- Seals the flat cover under a painting robot's base, which is kept at up to 10 mbar of purge air.
- Datum: the base's centre and its foot face.
- Seat: a round recess in the foot, 390 mm across and 7 mm deep, round an opening of 356 mm.
- Cover: 388 mm across, 3 mm thick, held by sixteen M5 screws evenly spaced on a 372 mm circle. Their heads are 2.75 mm high.
- Nothing may stand out of the recess, because the robot rests on its foot.
- Contact with solvent vapour and gear grease; opened for motor service.
- 200 a year.

Depth is the tight dimension. Cover and screw heads take 5.75 mm of the 7 mm recess, so the squeezed gasket may be at most 1.25 mm thick. A 1 mm sheet squeezed to 0.8 mm leaves the heads 0.45 mm below the foot.

FKM withstands grease and hydrocarbon solvents such as xylene. Ketones and esters, which many paint thinners hold, swell it. Only their vapour reaches the gasket's edge, so look at it whenever the cover is off, and renew it if it has swollen.

A knife plotter or a water jet cuts it from sheet and needs no tool made for it. Don't laser cut it: burning FKM gives off hydrogen fluoride, which is toxic.

The ring fills the land: 388 mm outside, 356 mm inside, so 16 mm wide. The sixteen 5.5 mm holes lie on its middle line and leave 5.25 mm of rubber on each side. Screws 73 mm apart keep the thin cover pressed down between them. The air pushes with only 1,000 Pa × π × 0.178² ≈ 100 N in all, so even squeeze matters more than clamping force.

CAD program (FreeCAD, mm):

```python
"""Bottom gasket, unsqueezed. The origin is on the base's centre line, on the floor of the recess, 7 mm above the foot face; z points down, toward the cover."""

import math
import FreeCAD as App
import Part
from FreeCAD import Vector


def circle_of(pcd, count, start=0.0):
    return arc_of(pcd / 2, [start + 360 * k / count for k in range(count)])


def arc_of(radius, angles):
    return [(radius * math.cos(math.radians(a)), radius * math.sin(math.radians(a))) for a in angles]


CLEARANCE = {3: 3.4, 4: 4.5, 5: 5.5, 6: 6.6, 8: 9, 10: 11, 16: 18}
GASKET = 1
DRUM_R = 185
BASE_WALL = 7
BOTTOM_R = 194
BOTTOM_SPOTS = circle_of(2 * BOTTOM_R - 16, 16, 22.5)

piece = Part.makeCylinder(BOTTOM_R, GASKET)
holes = [Part.makeCylinder(CLEARANCE[5] / 2, GASKET, Vector(x, y, 0)) for x, y in BOTTOM_SPOTS]
well = Part.makeCylinder(DRUM_R - BASE_WALL, GASKET)

result = piece.cut([*holes, well])
Part.show(result)
```
